This removable tray lies in a docking station's basin, and a robot scrubs its wet mops on it. Measure from the station's centre line, front edge and floor.

The basin runs from y 92 to 227 and is about 355 mm wide, with rear corners rounded to a radius of 92 mm. Its floor is at z 6.2 near the drain (x 92.5, y 216) and rises 0.7° away from it. A 25.4 mm strainer stands on the drain. Clean water drips from a 5 mm pipe at x -92.5, y 216, z 57.

Two mop rings, 110 mm outside and 55 inside, turn about x ±72, y 145. They hang to about z 11 at their centres and can rise 8 mm. The docked robot leans by 2.7°, so they hang lower in front and higher behind. The robot's underside is at z 23 or more behind y 181. A rubber lip juts from the rear wall between x -45 and 45, at its ends forward to y 218; its underside is at z 24.6.

A sensor behind the wall needs a 10 x 5 mm magnet at x 117, y 212.5, standing on z 12 and kept dry. The owner lifts the tray 10 mm with finger and thumb and draws it forward. Dirty water must drain through. Yearly need: 50,000.

Teeth, trough and grip all rise from one floor, which suits a single ABS injection moulding. The floor is 2 mm thick at z 10 to 12, on eight hollow feet whose lengths follow the basin's slope.

Each ring turns over eleven teeth, 3 x 6 mm, at y 112. They reach z 16.5, so they lift the leaning ring by 7 of its 8 mm and scrape it. Behind them a trough about 7 mm wide crosses under both rings. Its walls rise to z 19.5, 3 mm above the teeth: its front wall lies 63 mm behind the teeth's front edge, and over that length the ring climbs 3 mm with the robot's lean, so it would pass above the water in a trough that ended level with the teeth. Up to the rear wall it climbs another 0.5 mm, which the mop's pile bridges. One leg of it runs back under the water pipe, and a 1.5 mm hole drains it after washing. Nine slots a side, 2.5 x 26 mm, let the dirty water through.

The grip is a 38 mm dome with two windows and a 9 mm bridge between them. Its top at z 20 clears the robot. The magnet's pocket rises to z 18.5, with room for a cap above the magnet. The rear edge is notched round the strainer, and twice more below the ends of the rubber lip, so that the rim doesn't catch there when the tray is lifted.

The model, in CadQuery:

```python
"""Wash tray."""

from math import hypot, radians, tan
import cadquery as cq

WALL, THIN, RIB = 2.5, 2, 1.5
DRAFT = 1
CORNER_R, ROOT_R = 1, 0.5  # inside corners between walls, and at the roots of ribs
PLAY, LEAD_IN = 0.3, 0.4  # between mouldings; chamfer at the mouth of a seat
GLUE_GAP = 0.1
MAGNET = (10, 5)
BASE_X = 205
BAY_BACK = 230.5
BAY = [(197.7, -10), (197, 36, 6), (181, 57, 10), (178.5, BAY_BACK, 95)]  # the bay's right half in plan
PLATE_Z = (2, 4)
RAMP_T = 2.2
BASIN_FRONT, BASIN_FLOOR = 92, PLATE_Z[1] + RAMP_T
BASIN_FALL = 0.7
BASIN_FLAT = 15
TRAY_Z, TRAY_BACK, SCRAPER_TOP = (10, 12), 222.5, 16.5
COMB, COMB_TOOTH = (55, 112, 5.8, 11), (3, 6)  # first tooth's x and y, pitch, teeth
TROUGH_Y, TROUGH_END, TROUGH_TOP = (172, 183), 80, 19.5  # higher than the comb, as the mops lean with the robot
TROUGH_LEG, WEEP_D, TRAY_NOTCH = 14, 1.5, (24, 60, 214, 230)
GRIP_AT, GRIP_D, GRIP_TOP = (0, 200), 38, 20
GRIP_WINDOW, GRIP_BRIDGE = (20, 11), 9  # for finger and thumb
TRAY_MAGNET_AT, TRAY_FEET = (117, 212.5), [(30, 104), (150, 108), (135, 175), (35, 206)]
TRAY_SLOTS, TRAY_SLOT = (40, 146, 12, 9), (2.5, 26)  # first slot's x and y, pitch, slots
COLUMN_AT = (92.5, 216)


def lean(height, angle):
    return height * tan(radians(angle))


def middle(span):
    return (span[0] + span[1]) / 2


def both(points):
    """The points and their mirror images in x."""
    return [(side * x, y) for x, y in points for side in (-1, 1)]


def row(x, y, pitch, count):
    return [(x + k * pitch, y) for k in range(count)]


def around(at, size):
    return at[0] - size[0] / 2, at[0] + size[0] / 2, at[1] - size[1] / 2, at[1] + size[1] / 2


def outline(points):
    """A closed wire; a point's third number is the radius of that corner."""
    wire = cq.Wire.makePolygon([cq.Vector(p[0], p[1], 0) for p in points], close=True)
    for x, y, radius in [p for p in points if len(p) > 2 and p[2]]:
        corner = min(wire.Vertices(), key=lambda v: hypot(v.X - x, v.Y - y))
        wire = wire.fillet2D(radius, [corner])
    return wire


def rect(plan, radius=0):
    left, right, front, back = plan
    return outline([(left, front, radius), (right, front, radius), (right, back, radius), (left, back, radius)])


def rects(points, size, radius):
    """Equal rectangles with rounded corners, centred on the points."""
    return cq.Sketch().push(points).rect(*size).reset().vertices().fillet(radius).reset()


def pull(sketch, start, end, draft=DRAFT):
    """Extrudes a sketch from start to end, its sides leaning in by the draft."""
    return cq.Workplane("XY", origin=(0, 0, start)).placeSketch(sketch).extrude(end - start, taper=draft)


def basin_height(at, beyond=0):
    return BASIN_FLOOR + lean(hypot(at[0] - COLUMN_AT[0], at[1] - COLUMN_AT[1]) + beyond - BASIN_FLAT, BASIN_FALL)


def grip_dome(inset):
    rise = GRIP_TOP - TRAY_Z[1]
    radius = (GRIP_D**2 / 4 + rise**2) / (2 * rise)
    core = cq.Workplane("XY", origin=(*GRIP_AT, TRAY_Z[0])).circle(GRIP_D / 2).extrude(GRIP_TOP + 1 - TRAY_Z[0])
    return cq.Workplane("XY", origin=(*GRIP_AT, GRIP_TOP - radius)).sphere(radius - inset).intersect(core)


under, top = TRAY_Z
bay = outline(BAY + [(-p[0], *p[1:]) for p in BAY[::-1]])
plan = (
    cq.Sketch()
    .face(bay.offset2D(-1.5 - PLAY - RAMP_T - 0.3, "intersection")[0])
    .face(rect((-BASE_X, BASE_X, BASIN_FRONT + 1.5, TRAY_BACK)), mode="i")
    .face(rect(TRAY_NOTCH, 3), mode="s")
    .face(rect((-TRAY_NOTCH[1], -TRAY_NOTCH[0], *TRAY_NOTCH[2:]), 3), mode="s")
    .face(rect(around((COLUMN_AT[0], COLUMN_AT[1] + 15), (32, 62)), 12), mode="s")
    .vertices("<Y")
    .fillet(10 - 1.5)
    .reset()
)
(near, far), (left, right, *_) = TROUGH_Y, around((-COLUMN_AT[0], 0), (TROUGH_LEG, 0))
trough = outline([(left, near, 3), (TROUGH_END, near, 3), (TROUGH_END, far, 3), (right, far, 1), (right, TRAY_BACK - 0.5, 3), (left, TRAY_BACK - 0.5, 3)])
inside = plan.copy().faces().val().outerWire().offset2D(-RIB, "intersection")[0]
floor = cq.Sketch().face(inside).face(trough, mode="s").faces().val().outerWire()
floor = floor.offset2D(-CORNER_R - ROOT_R, "intersection")[0].offset2D(CORNER_R + ROOT_R, "arc")[0]

tray = pull(plan, under, top + WALL)
tray = tray.cut(pull(cq.Sketch().face(floor), top + WALL, top).faces("<Z").edges().fillet(CORNER_R))
for at in both(TRAY_FEET):
    foot = cq.Workplane("XY", origin=(*at, under)).circle(7 / 2).circle(4 / 2).extrude(basin_height(at, 3.5) - under)
    tray = tray.union(foot)

# each mop turns over a comb and over a trough, which the feed pipe fills and a weep hole drains
tray = tray.union(pull(rects(both(row(*COMB)), COMB_TOOTH, 0.6), top, SCRAPER_TOP, 3))
tray = tray.union(pull(cq.Sketch().face(trough), top + WALL, TROUGH_TOP, 3))
channel = cq.Sketch().face(trough.offset2D(-THIN, "intersection")[0])
tray = tray.cut(pull(channel, TROUGH_TOP, top).faces("<Z").edges().fillet(ROOT_R))
weep = cq.Workplane("XY", origin=(TROUGH_END - 6, middle(TROUGH_Y), under)).circle(WEEP_D / 2).extrude(top - under)
tray = tray.cut(weep)
tray = tray.cut(pull(rects(both(row(*TRAY_SLOTS)), TRAY_SLOT, 1), under, top, 0))

# the domed grip with its two windows, and the pocket of the magnet, whose cap lies above the water
tray = tray.union(grip_dome(0)).cut(grip_dome(THIN))
windows = [(GRIP_AT[0], GRIP_AT[1] + side * (GRIP_BRIDGE + GRIP_WINDOW[1]) / 2) for side in (-1, 1)]
tray = tray.cut(pull(rects(windows, GRIP_WINDOW, 5), GRIP_TOP, under))
mouth, seat_r = top + MAGNET[1] + RIB, (MAGNET[0] + GLUE_GAP) / 2
boss = cq.Workplane("XY", origin=(*TRAY_MAGNET_AT, top)).circle(MAGNET[0] / 2 + THIN).extrude(mouth - top, taper=DRAFT)
seat = cq.Workplane("XY", origin=(*TRAY_MAGNET_AT, top)).circle(seat_r).extrude(mouth - top)
lead_in = cq.Solid.makeCone(
    seat_r - LEAD_IN / 2, seat_r + LEAD_IN, 1.5 * LEAD_IN, pnt=cq.Vector(*TRAY_MAGNET_AT, mouth - 1.5 * LEAD_IN)
)
tray = tray.union(boss).cut(seat).cut(cq.Workplane(obj=lead_in))

result = tray
```
